A lab cabinet stands on four identical corner uprights, which tie its rails together and hold its panels. Heights are from the upright's lower end.

- Top at 1,205 mm, flush with the top rails.
- Rails 25 mm square butt centrally on two adjoining faces, at 42.5, 354.5, 379.5, 951.5 and 1,192.5 mm.
- Each rail end carries an M6 button screw (head 10.5 mm diameter, 3.3 mm high, 4 mm hexagon key). Rails come in from above with these screws fitted, and are tightened from outside.
- Panels 6 mm thick and windows 5 mm thick enter 7 mm into the faces between the rails.
- Below: a levelling foot with a 16 mm long M6 stud. Above: a cap with a plug 5 mm in diameter and 9 mm long.
- Load: a 45 kg cabinet rocking on two feet, 225 N each.
- Splashes of salt water. 80 a year.

Sliding screw heads and tucked-in panels both ask for a slot along the full length. Stock 25 mm slotted profile in 6063 has one on every face and matches the rails, so the post is sawn, drilled and anodised, with no tool to pay for. The mouth is 6.5 mm wide and the slot 7.5 mm deep, which leaves a 6 mm panel 0.5 mm of play in thickness and 0.5 mm in depth. Behind 2.2 mm lips the slot widens to 13.8 mm, and there the 10.5 mm heads slide and pull.

At each of the five heights, 5 mm holes run through both ways. A 4 mm hexagon key measures 4.6 mm over its corners and passes. The profile's 5 mm core is tapped M6 for 22 mm at the foot, and takes the cap's plug as it is at the top.

Strength decides nothing: about 240 mm² remain at a key hole, so 225 N gives roughly 1 MPa.

The model, in CadQuery:

```python
"""Post."""

import cadquery as cq

PROFILE = 25
PROFILE_CORNER = 2
SLOT, LIP, SLOT_DEPTH, CAVITY, CAVITY_DEPTH, SLOT_FLOOR, CORE = 6.5, 2.2, 7.5, 13.8, 4.2, 7.2, 5
FOOT_H, POST_L = 13, 1205
LEVELS = (55.5, 367.5, 392.5, 964.5, 1205.5)
KEY_HOLE = 5
END_THREAD = 22


def slot_outline():
    face = PROFILE / 2
    half = [(SLOT / 2, face), (SLOT / 2, face - LIP), (CAVITY / 2, face - LIP), (CAVITY / 2, face - CAVITY_DEPTH), (SLOT_FLOOR / 2, face - SLOT_DEPTH)]
    return half + [(-x, y) for x, y in reversed(half)]


def key_holes(plane):
    points = [(0, level - FOOT_H) for level in LEVELS]
    return cq.Workplane(plane).pushPoints(points).circle(KEY_HOLE / 2).extrude(PROFILE, both=True)


post = (
    cq.Workplane("XY")
    .rect(PROFILE, PROFILE)
    .extrude(POST_L)
    .edges("|Z")
    .fillet(PROFILE_CORNER)
    .cut(cq.Workplane("XY").circle(CORE / 2).extrude(POST_L))
)

slot = cq.Workplane("XY").polyline(slot_outline()).close().extrude(POST_L)
for angle in (0, 90, 180, 270):
    post = post.cut(slot.rotate((0, 0, 0), (0, 0, 1), angle))

post = post.cut(cq.Workplane("XY").circle(6 / 2).extrude(END_THREAD))
post = post.cut(key_holes("YZ").add(key_holes("XZ")))

result = post
```
